Tablet dissolution tests use a paddle whose form the pharmacopoeia prescribes, and this is its blade: 4 mm thick, 19 mm high, 42 mm wide at the bottom and 74 to 75 mm at the top, with sides curved to a 41.5 mm radius and the upper corners rounded about 1.2 mm. It sits centrally in a slot, 4 mm wide and 19 mm deep, in the end of a 9.5 mm stainless shaft, turns at up to 200 rpm with at most 0.1 N m, and works in media down to 0.1 M hydrochloric acid at 37 °C. Each instrument has four, so 800 are needed a year.

The medium decides the material: 316 stainless, which welds to a stainless shaft and can be polished afterwards so that no residue clings to the joint. Rinsing after each run remains necessary with hydrochloric acid.

The outline is flat and of constant thickness, so it is laser cut from 4 mm sheet. At 800 a year this needs no blanking tool. Tumbling takes off the burr before welding.

One size needs care. The upper corners are acute, about 66°, so rounding them shortens the blade. If the side curves met the top edge at 75 mm, the finished blade would be too narrow. I let them meet at 76 mm; a 1.2 mm radius then brings the overall width to 74.6 mm, near the middle of the permitted range.

The blade has no notch of its own. It fills the shaft's slot over the full 19 mm, which centres its thickness on the shaft and gives a long weld on both sides. The slot is open at both ends, so the blade can still slide sideways in it: a welding jig has to hold both tips equally far from the shaft's axis, 37.3 mm, or the paddle will run out of true.

The part in CadQuery (millimetres):

```python
"""Paddle blade."""

import cadquery as cq

BLADE_TOP, BLADE_BOTTOM, BLADE_H, BLADE_T, BLADE_R, BLADE_CORNER = 76, 42, 19, 4, 41.5, 1.2

blade = (
    cq.Workplane("XY")
    .workplane(offset=-BLADE_T / 2)
    .moveTo(-BLADE_BOTTOM / 2, 0)
    .lineTo(BLADE_BOTTOM / 2, 0)
    .radiusArc((BLADE_TOP / 2, BLADE_H), -BLADE_R)
    .lineTo(-BLADE_TOP / 2, BLADE_H)
    .radiusArc((-BLADE_BOTTOM / 2, 0), -BLADE_R)
    .close()
    .extrude(BLADE_T)
    .edges("|Z")
    .edges(">Y")
    .fillet(BLADE_CORNER)
)

result = blade
```
